A tether's leads enter an underwater vehicle on top, through a watertight passage that also carries the connector. Design that passage. Datum is the centre of its hole, on the crown of the hull.

- Hull: 250 mm diameter, 2 mm stainless steel 316, with a 3 mm doubler inside. The hole is 20.3 mm and upright.
- Connector seat: a 20.1 mm bore whose axis points aft, 23 mm above the crown. It starts 24 mm aft of the datum and ends 40 mm aft.
- A 6 mm stay is welded to the passage's forward side; don't count on its help.
- Leads of 4, 4 and 2.5 mm must pass, with a rubber bush at the inner end.
- Load: 570 N upward on the tether's gland, 137 mm aft of the datum.
- 0.5 MPa outside, fresh and sea water. All joints are welded.
- 120 a year.

The way in is a square turn within 23 mm of height, with a long lever behind it. One bent tube of stainless steel 316 makes it with no joint at the corner.

The bore in the seat sets the outside at 20 mm. The gland's load gives 570 × 137 = 78 N m at the upright leg. With a 3 mm wall the section has 597 mm³, so the stress is 131 MPa against a yield of 205. A 1.5 mm wall would reach 208 and bend. The 14 mm bore still passes the three leads and a bush.

The bend's radius is 24 mm on the centre line. It begins 1 mm below the crown, so almost straight tube fills the hole and doubler, where the welds go. Aft of the bend 16 mm stay straight, the full depth of the connector's seat. Below the bend the leg runs on for 24 mm, past the doubler, so the bush can be reached from inside.

The model, in CadQuery:

```python
"""Tether elbow. x points forward, z up; the origin is where the axes of its two straight ends meet, 23 mm above the datum on the crown.
ELBOW_X and NIPPLE_X are measured from the middle of the hull."""

import cadquery as cq

ELBOW_D, ELBOW_X, ELBOW_BEND, ELBOW_LEG = 20, -92, 24, 24
ELBOW_WALL, ELBOW_SEAT_Z = 3, 8
NIPPLE_X = -124


def elbow_corners():
    return [(0, 0, -ELBOW_BEND - ELBOW_LEG), (0, 0, 0), (NIPPLE_X - ELBOW_SEAT_Z - ELBOW_X, 0, 0)]


points = elbow_corners()
radius = ELBOW_BEND
outside = ELBOW_D
wall = ELBOW_WALL

path = (
    cq.Workplane("XZ")
    .moveTo(0, points[0][2])
    .lineTo(0, -radius)
    .tangentArcPoint((-radius, 0), relative=False)
    .lineTo(points[2][0], 0)
)

result = (
    cq.Workplane("XY", origin=points[0])
    .circle(outside / 2)
    .circle(outside / 2 - wall)
    .sweep(path)
)
```
